Background: a saw's ram hangs from a screw on a small horizontal crown, at the top of an upright carriage plate. The crown needs bracing from behind, one brace on each side of the lift motor.

- Datum: where the plate's rear face meets the top of a horizontal shelf; y to the rear, z up, x from the plate's middle.
- The crown's underside is at z = 368 and reaches back to y = 194. The shelf reaches at least y = 329.
- The screw hangs 58 mm in front of the datum and pulls with up to 19.6 kN. The plate is 20 mm thick.
- The motor's opening ends at x = 70, and another drive begins at x = 110.
- A 5 mm cable arm joins the brace's outer side at y = 104 to 109, between z = 283 and 323 on the left and z = 203 and 243 on the right.
- One shape for both sides; 120 a year.

The screw pulls in front of the plate, so the crown tries to tip forward and its rear pulls upward. A flat rib behind the plate, welded to plate, shelf and crown, takes that as tension in its own plane.

It is laser-cut from 12 mm S235, which fits easily in the 40 mm between motor opening and drive. It is 368 mm high, 215 mm deep at the shelf and 120 mm deep at the crown.

At peak pull the moment about the plate's middle is 19.6 × 0.048 = 0.94 kN m. The rib's top edge acts about 70 mm behind that line, so each rib pulls with 6.7 kN. Over 120 × 12 mm that is 5 N/mm².

The rear edge slopes, but at z = 323 the rib is still 132 mm deep, enough to back the cable arm. With no holes or handed features, one blank serves both sides.

The part in build123d (millimetres):

```python
"""Saddle rib; x = 0 is the middle of its thickness, which stands 102 to either side of the plate's middle."""

from functools import cache
from build123d import *

X = Vector(1, 0, 0)
Y = Vector(0, 1, 0)
RIB_T = 12
HEAVY_T = 25
FACING = 5
SEAT_T = HEAVY_T - FACING
GIRDER_Z = 1430
GIRDER_H = 120
DECK_T = 8
DECK_Z = GIRDER_Z + GIRDER_H + DECK_T
GUIDE_H = 42
Y_RACK_SEAT = 25
TRUCK_Z = DECK_Z + SEAT_T + GUIDE_H + SEAT_T
BEAM_H = 350
X_RACK_SEAT = 20
SADDLE_Z = (-171, 620)
SHELF_Z = BEAM_H / 2 + X_RACK_SEAT + TRUCK_Z - DECK_Z - Y_RACK_SEAT


def sketch_plane(axis, at):
    """Sketches read (y, z) across X, (x, z) across Y and (x, y) across Z."""
    return Plane.YZ.offset(at) if axis == X else Plane.XZ.offset(-at) if axis == Y else Plane.XY.offset(at)


def outline(plane, corners):
    """A closed sketch through corners (u, v) or (u, v, radius)."""
    with BuildSketch(plane) as sketch:
        Polygon(*[c[:2] for c in corners], align=None)
        for u, v, radius in [c for c in corners if len(c) == 3 and c[2]]:
            fillet(sketch.vertices().sort_by_distance((u, v, 0))[0], radius)
    return sketch.sketch


def span(size, middle=0):
    return middle - size / 2, middle + size / 2


def pad(axis, ends, corners, mode=Mode.ADD):
    extrude(outline(sketch_plane(axis, min(ends)), corners), abs(ends[1] - ends[0]), dir=axis, mode=mode)


@cache
def make_saddle_rib():
    with BuildPart() as p:
        pad(X, span(RIB_T), [(0, 0), (215, 0), (120, SADDLE_Z[1] - SHELF_Z), (0, SADDLE_Z[1] - SHELF_Z)])
    return p.part


result = make_saddle_rib()
```
